Design the platter that carries records on a turntable. Heights are from the rotor's top face, on the spindle axis.

- Rotor: flat to 128 across, three M3 threads at radius 58. The spindle passes through at 7.15.
- Mat: 292 across, seated at +11.5. Records are 302; fingers must get under their edge.
- Damping sheet, 2 thick, 152 to 288 across, goes underneath.
- Well: 324 across at +2, 322.5 at its floor, −15. The platter must lift out by hand once unscrewed.
- A brake felt presses outward at radius 146, between −7 and −12; its arm reaches up to −4.
- A strobe reads 190 marks from below at radius 153.

At least 0.03 kg m2, at most 3 kg. Our lathe can't swing this width. 2,000 a year.

Inertia wants the metal far out, so the platter is a web with a heavy rim: 14 mm thick, 320 across, reaching down to −12. In aluminium A356 it weighs about 2.5 kg and gives about 0.035 kg m2.

It is gravity die-cast, then milled all over, since the lathe is too small. Underside, holes and strobe marks come first, then top, slope and countersinks.

The web is 11.5 mm thick over the rotor and 10 outside it. That 1.5 mm step takes in most of the damping sheet. The rim's 292 mm bore is the brake's track.

The top ends at 296 mm and slopes down 9 mm to the edge, so a record overhangs by 3 mm for the fingers. The gap to the well is too narrow to grip, so two 24 mm holes serve for lifting. Three countersunk holes sink the M3 heads under the mat. The strobe marks are slots 7 × 2 × 0.3 mm.

The model, in CadQuery:

```python
"""Platter. Milled all over, since it is wider than the lathe's swing. The rotor's top face, from which the brief gives heights, is at z = 98 here"""

from math import cos, radians, sin
import cadquery as cq


def polar(r, angle):
    return r * cos(radians(angle)), r * sin(radians(angle))


STROBE_R = 153
PLATTER_SCREWS, PLATTER_SINK = [polar(58, a) for a in (0, 120, 240)], 7.7
PLATTER_D, PLATTER_TOP_D, PLATTER_Z, PLATTER_EDGE_Z = 320, 296, 109.5, 100.5
RIM_BORE = 292
RIM_Z = 86
WEB_Z = 98
WEB_RELIEF = 1.5
LIFT_HOLES, LIFT_HOLE_D = [(0, 104), (0, -104)], 24
STROBE_LINES, STROBE_LINE = 190, (7, 2, 0.3)  # length, width, depth
TIP_D = 7.15
CUP_D = 140

length, width, depth = STROBE_LINE
bore_r, bore_chamfer = (TIP_D + 0.05) / 2, 0.8

# Half section, revolved about z
platter = (
    cq.Workplane("XZ")
    .polyline([
        (bore_r + bore_chamfer, WEB_Z),
        (CUP_D / 2 - 6, WEB_Z),
        (CUP_D / 2 - 6, WEB_Z + WEB_RELIEF),
        (RIM_BORE / 2, WEB_Z + WEB_RELIEF),
        (RIM_BORE / 2, RIM_Z),
        (PLATTER_D / 2, RIM_Z),
        (PLATTER_D / 2, PLATTER_EDGE_Z),
        (PLATTER_TOP_D / 2, PLATTER_Z),
        (bore_r, PLATTER_Z),
        (bore_r, WEB_Z + bore_chamfer),
    ])
    .close()
    .revolve(360, (0, 0, 0), (0, 1, 0))
)

# Lift holes and countersunk screw holes, from the top
top = cq.Workplane("XY", origin=(0, 0, PLATTER_Z))
platter = platter.copyWorkplane(top).pushPoints(LIFT_HOLES).hole(LIFT_HOLE_D)
platter = platter.copyWorkplane(top).pushPoints(PLATTER_SCREWS).cskHole(3.4, PLATTER_SINK, 90)

# Strobe lines under the rim
strobe = (
    cq.Workplane("XY", origin=(0, 0, RIM_Z))
    .polarArray(STROBE_R, 0, 360, STROBE_LINES)
    .slot2D(length, width)
    .extrude(depth)
)

result = platter.cut(strobe)
```
